One per robot arm, 1,000 a year: the end piece that tools bolt to. Datum: the tool face at z = 0, z running into the arm.

- Tool side: ISO 9409-1-50-4-M6, with the 6 mm dowel hole toward −y. Builders also want two M6 on x, 63 mm apart, set back 6 mm.
- Arm side: the last joint's hub, Ø70, enters as far as z = 20. Six M3 hold it radially at z = 26.5, 60° apart, the first 30° from −y. A 3 mm gauge pin enters at the same height, 30° from +x toward +y. The wrist begins at z = 31.5, Ø84.
- Inside: a T-shaped circuit board, 48 × 22 mm with a 22 mm wide leg reaching y = 24, on two M2 screws at (20, −7) and (−20, 7). A cable reaches it through the hub.
- A 12-pin socket with an M8 × 1 thread faces −y at z = 14.

Load: 5 kg centred 100 mm before the face, and 28 N m about the axis.

The standard face has close fits and threads that are used again and again, so I mill it from solid 6061-T6 and anodise it.

The body is 78 mm across. That leaves 4 mm round the hub's Ø70 seat, enough to sink the M3 heads, with a 3 mm hole for the gauge. At 28 N m each of the six screws carries 28/0.035/6 = 133 N.

Tool threads and circuit board compete for the same depth. The board's pocket is therefore a cross, 50 × 24 mm each way, with its floor at z = 9. The four M6 holes, drilled 12 mm deep, stand in the solid corners between its arms. The room above them starts at z = 14, so 2 mm of metal remains if they are finished flat, as drawn; the point of a 118° drill goes 1.5 mm deeper and would leave 0.5 mm, so I finish them with a flat end mill. The 31.5 mm recess is 6 mm deep, which leaves a 3 mm floor below the board.

The two extra M6 start on the shoulder behind the 63 mm spigot, which is notched to clear them. Drilled as deep, they end at z = 18, 2 mm from the hub's seat, where a drill's point would again leave 0.5 mm, so they are finished flat too. A boss on the −y side, with a flat at 43.5 mm, gives the socket its thread and seat.

CAD program (FreeCAD, mm):

```python
"""Tool flange. Its face is ISO 9409-1-50-4-M6."""

import math
import FreeCAD as App
import Part
from FreeCAD import Vector

FLANGE_REACH = 90
FLANGE_SPLIT = -52
SCREW_LINE = 11.5
LEAD_IN = 0.5
SCREW_SINK = 0.1
INDEX_HOLE, INDEX_ANGLE = 3, 240
FLANGE, FLANGE_HEIGHT, SPIGOT, SPIGOT_HEIGHT, RECESS, TOOL_CIRCLE, DOWEL, TOOL_THREAD = 78, 31, 63, 6, 31.5, 50, 6, 10
BOSS_RADIUS, BOSS_WIDTH, BOSS_ROUND, BOSS_FLAT, BOSS_FLAT_HEIGHT, TOOL_SOCKET_Z = 44.75, 27.5, 4.5, 43.5, 18, 14
FLANGE_EDGE, SPIGOT_NOTCH, LABEL_POCKET, LABEL_RADIUS = 0.5, 9, (17, 6.5), 23
FLANGE_SEAT_Z, FLANGE_ROOM, FLANGE_ROOM_Z, FLANGE_CROSS, FLANGE_FLOOR_Z = 20, 53, 14, (50, 24), 9
TOOL_BOARD_HOLES = ((20, -7), (-20, 7))
PITCH = {2: 0.4, 2.5: 0.45, 3: 0.5, 4: 0.7, 5: 0.8, 6: 1, 8: 1.25}
CLEAR = {2: 2.4, 2.5: 2.9, 3: 3.4, 4: 4.5, 5: 5.5, 6: 6.6, 8: 9}
COUNTERSINK = 2.24  # ISO 10642, times the thread

SEAT = 70  # diameter in the link's mouth
COLLAR_SCREW = 3
COLLAR_ANGLES = range(30, 331, 60)


def polar(radius, angle, z=0):
    return Vector(radius * math.cos(math.radians(angle)), radius * math.sin(math.radians(angle)), z)


def turned(corners):
    """A solid of revolution about the z axis, from corners (diameter, z)."""
    points = [Vector(d / 2, 0, z) for d, z in corners]
    face = Part.Face(Part.makePolygon(points + points[:1]))
    return face.revolve(Vector(0, 0, 0), Vector(0, 0, 1), 360)


def circle_of(diameter, count, z=0, start=None):
    """Places on a screw circle; they straddle the x axis unless a start angle is given."""
    return [polar(diameter / 2, (180 / count if start is None else start) + k * 360 / count, z) for k in range(count)]


def tap_depths(thread, grip):
    """Depth of the thread and of the drilled hole, for a screw that goes in by grip."""
    return grip + 1.6 * PITCH[thread], grip + 3.2 * PITCH[thread]


def tapped_hole(thread, grip):
    """A blind tapped hole from z = 0 down, as a tool to subtract."""
    tap, drill = tap_depths(thread, grip)
    core = thread - PITCH[thread]
    return turned([(0, 0), (thread, 0), (thread, -tap), (core, -tap), (core, -drill), (0, -drill - 0.18 * core)])


def sunk_hole(thread, depth):
    """A countersunk clearance hole whose head lies at z = 0, as a tool to subtract."""
    head, clear = COUNTERSINK * thread, CLEAR[thread]
    return turned([(0, 0.5), (head + 1, 0.5), (clear, (clear - head) / 2), (clear, -depth), (0, -depth)])


def on_collar(angle, sink=0):
    """Place on the screw line of the mouth, with z pointing outward. The angle runs clockwise from -y."""
    around = 270 - angle
    return App.Placement(polar(FLANGE / 2 - sink, around, FLANGE_SPLIT + FLANGE_REACH - SCREW_LINE),
                         App.Rotation(Vector(0, 0, 1), polar(1, around)))


def collar_holes():
    screws = [sunk_hole(COLLAR_SCREW, 8).transformed(on_collar(a, SCREW_SINK).toMatrix()) for a in COLLAR_ANGLES]
    index = Part.makeCylinder(INDEX_HOLE / 2, 9, Vector(0, 0, -8))
    return screws + [index.transformed(on_collar(INDEX_ANGLE).toMatrix())]


def rounded_box(length, width, height, radius, centre):
    """A box with round upright edges, on the centre of its floor."""
    box = Part.makeBox(length, width, height, centre - Vector(length / 2, width / 2, 0))
    upright = [e for e in box.Edges if e.BoundBox.ZLength > height / 2]
    return box.makeFillet(radius, upright)


def boss_arc(centre, start, end):
    middle = centre + ((start - centre) + (end - centre)).normalize() * BOSS_ROUND
    return Part.Arc(start, middle, end).toShape()


def flange_outline():
    x, radius = BOSS_WIDTH / 2 - BOSS_ROUND, BOSS_RADIUS - BOSS_ROUND
    reach = FLANGE / 2 + BOSS_ROUND
    turn = math.acos((reach ** 2 + radius ** 2 - (2 * BOSS_ROUND) ** 2) / (2 * reach * radius))
    sides = []
    for side in (1, -1):
        corner = Vector(side * x, -math.sqrt(radius ** 2 - x ** 2), 0)
        # centre of the hollow round between disc and boss
        hollow = polar(reach, math.degrees(math.atan2(corner.y, corner.x) + side * turn))
        on_disc = hollow * (FLANGE / 2 / reach)
        on_boss = (hollow + corner) * 0.5
        tip = corner * (BOSS_RADIUS / radius)
        sides.append((hollow, corner, on_disc, on_boss, tip))
    (hollow_1, corner_1, disc_1, boss_1, tip_1), (hollow_2, corner_2, disc_2, boss_2, tip_2) = sides
    return Part.Face(Part.Wire([
        boss_arc(hollow_1, disc_1, boss_1),
        boss_arc(corner_1, boss_1, tip_1),
        Part.Arc(tip_1, Vector(0, -BOSS_RADIUS, 0), tip_2).toShape(),
        boss_arc(corner_2, tip_2, boss_2),
        boss_arc(hollow_2, boss_2, disc_2),
        Part.Arc(disc_2, Vector(0, FLANGE / 2, 0), disc_1).toShape(),
    ]))


def spigot_outline():
    radius, notch = SPIGOT / 2, SPIGOT_NOTCH / 2
    x = radius - notch ** 2 / (2 * radius)
    y = math.sqrt(radius ** 2 - x ** 2)
    a, b, c, d = Vector(x, y, 0), Vector(-x, y, 0), Vector(-x, -y, 0), Vector(x, -y, 0)
    return Part.Face(Part.Wire([
        Part.Arc(a, Vector(0, radius, 0), b).toShape(),
        Part.Arc(b, Vector(notch - radius, 0, 0), c).toShape(),
        Part.Arc(c, Vector(0, -radius, 0), d).toShape(),
        Part.Arc(d, Vector(radius - notch, 0, 0), a).toShape(),
    ]))


TOOL_SOCKET = Vector(0, -BOSS_FLAT, TOOL_SOCKET_Z)
TOOL_HOLES = circle_of(TOOL_CIRCLE, 4) + circle_of(SPIGOT, 2, SPIGOT_HEIGHT, start=0)

spigot = spigot_outline().extrude(Vector(0, 0, SPIGOT_HEIGHT))
spigot = spigot.cut(Part.makeCylinder(RECESS / 2, SPIGOT_HEIGHT))
spigot = spigot.makeChamfer(1, [e for e in spigot.Edges if e.BoundBox.ZMax < 0.01])

flange = flange_outline().extrude(Vector(0, 0, FLANGE_HEIGHT - SPIGOT_HEIGHT))
flange = flange.makeChamfer(FLANGE_EDGE, [e for e in flange.Edges if e.BoundBox.ZMax < 0.01])
flange.translate(Vector(0, 0, SPIGOT_HEIGHT))
part = spigot.fuse(flange).removeSplitter()

part = part.cut(turned([(0, FLANGE_ROOM_Z), (FLANGE_ROOM, FLANGE_ROOM_Z), (FLANGE_ROOM, FLANGE_SEAT_Z), (SEAT, FLANGE_SEAT_Z),
                        (SEAT, FLANGE_HEIGHT - LEAD_IN), (SEAT + 2 * LEAD_IN, FLANGE_HEIGHT), (0, FLANGE_HEIGHT)]))
for length, width in (FLANGE_CROSS, FLANGE_CROSS[::-1]):
    part = part.cut(rounded_box(length, width, FLANGE_ROOM_Z - FLANGE_FLOOR_Z, 6, Vector(0, 0, FLANGE_FLOOR_Z)))
part = part.cut(rounded_box(*LABEL_POCKET, 1, 2.5, Vector(0, LABEL_RADIUS, 0)))

for place in TOOL_HOLES:
    part = part.cut(Part.makeCylinder(6 / 2, TOOL_THREAD, place))
    part = part.cut(Part.makeCylinder(5 / 2, TOOL_THREAD + 2, place))

dowel_place = Vector(0, -TOOL_CIRCLE / 2, 0)
part = part.cut(Part.makeCylinder(DOWEL / 2, DOWEL, dowel_place))
part = part.cut(Part.makeCylinder(DOWEL / 2 - 0.1, DOWEL + 1, dowel_place))

for x, y in TOOL_BOARD_HOLES:
    part = part.cut(tapped_hole(2, 3.5).translated(Vector(x, y, FLANGE_FLOOR_Z)))

part = part.cut(Part.makeBox(BOSS_WIDTH, 3, BOSS_FLAT_HEIGHT, TOOL_SOCKET - Vector(BOSS_WIDTH / 2, 3, BOSS_FLAT_HEIGHT / 2)))
part = part.cut(Part.makeCylinder(8 / 2, 10, TOOL_SOCKET, Vector(0, 1, 0)))  # M8 x 1
part = part.cut(Part.makeCylinder(7 / 2, 20, TOOL_SOCKET, Vector(0, 1, 0)))

for hole in collar_holes():
    part = part.cut(hole)

result = part.removeSplitter()
Part.show(result)
```
